Behind the right upper-arm tube of an exoskeleton, this cover protects two circuit boards and their leads from the wearer and must lift off without unplugging them; six a year are needed. From the tube's axis and the middle of the boards' tray, the tube is 65 mm across, the tray is 48.4 mm wide and 98.2 long, its two posts for 2.9 mm tapping screws end 59.8 mm back at 17 mm each side, its cable combs at both ends are 39 mm wide and rise to 46.5 mm back, a front cover ends 7.7 mm back on the outboard side, and a cradle fills the inboard side up to 23.6 mm back. The flexion axis lies 110 mm above the middle; a beam, 40 mm high from 74 mm out, runs backward from it, rising 13 degrees, and the arm swings back 50 degrees beneath it.

Six a year pay for no mould, so the cover is printed in PA12 powder, then filled and painted. It is a box 104 mm long with 2.2 mm walls, 2.5 at the ends, reaching 62 mm back, where its rear wall rests on the two posts and takes one screw in each.

A square upper corner, 62 mm back and 58 below the flexion axis, would end only 9 mm from the beam's centre line at full back swing, well inside its 20 mm half height. A 45 degree bevel, 21 mm each way, takes that corner off, inside and out, so the wall keeps its thickness. The upper end is the one at negative z.

Both end walls have an opening 40 mm wide that runs down to the rim. The combs and leads stay in place while the cover comes straight off to the rear. On the outboard side it starts 8.3 mm back and leaves a 0.6 mm seam; on the inboard side it starts at 24 mm, above the cradle.

CAD program (CadQuery, mm):

```python
"""Right upper rear cover."""

import cadquery as cq

TUBE_D = 65
COVER_L = 104
COVER_WALL = 2.2
COVER_SIDE = 37
COVER_SEAM = 8
COVER_REAR = 62
COVER_STEP = 31
COVER_INBOARD = 27
COVER_BEVEL = 21
TRAY_POST_X = 17
TRAY_Y = 33
TRAY_T = 2.5
BOSS_H = 3

TUBE_ROOM = TUBE_D + 0.4
COVER_END = COVER_L / 2 - 2.5
COMB_H, COMB_W, COMB_TOP = 5, 39, 3  # the cables leave this far above the underside of a board
CABLE_Y = TRAY_Y + TRAY_T + BOSS_H + COMB_H


def make_rear_cover(bevel=0):
    """bevel: the end, +1 or -1, that is cut back to pass under the shoulder beam."""
    def box(inset, start):
        side, step, rear, inboard = COVER_SIDE - inset, COVER_STEP - inset, COVER_REAR - inset, inset - COVER_INBOARD
        end = COVER_END if inset else COVER_L / 2
        corners = [
            (side, 29 - inset / 2, 5 - inset),
            (step, 38 - inset / 2, 5 + inset),
            (step, rear, 8 - inset),
            (inboard, rear, 5 - inset),
        ]
        solid = (
            cq.Workplane("XY")
            .polyline([(side, start), *[(x, y) for x, y, _ in corners], (inboard, start)])
            .close()
            .extrude(end, both=True)
        )
        for x, y, r in corners:
            solid = solid.edges(cq.selectors.NearestToPointSelector((x, y, 0))).fillet(r)
        if not inset:
            solid = solid.faces("|Z").edges("not <Y").fillet(2.4)
        if bevel:
            back = COVER_BEVEL + 1.4 * inset + 10
            solid = solid.cut(
                cq.Workplane("YZ")
                .polyline([
                    (COVER_REAR - back, bevel * (COVER_L / 2 + 10)),
                    (COVER_REAR + 10, bevel * (COVER_L / 2 + 10)),
                    (COVER_REAR + 10, bevel * (COVER_L / 2 - back)),
                ])
                .close()
                .extrude(50, both=True)
            )
        return solid

    cover = (
        box(0, COVER_SEAM + 0.3)
        .cut(box(COVER_WALL, 0))
        .cut(cq.Workplane("XY").circle(TUBE_ROOM / 2).extrude(COVER_L / 2, both=True))
        .cut(cq.Workplane("XY").box(40, 24, COVER_L).translate((-20, 12, 0)))
    )
    window_h = CABLE_Y + COMB_TOP + 4
    for end in (-1, 1):  # both ends are open down to the rim, so that the cover lifts off its cables
        window = cq.Workplane("XY").box(COMB_W + 1, window_h, 20).edges("|Z").fillet(3)
        cover = cover.cut(window.translate((0, window_h / 2, end * 50)))

    screws = (
        cq.Workplane("XZ", origin=(0, COVER_REAR, 0))
        .pushPoints([(-TRAY_POST_X, 0), (TRAY_POST_X, 0)])
        .circle(3.2 / 2)
        .extrude(COVER_WALL)
    )
    return cover.cut(screws)


result = make_rear_cover(-1)
```
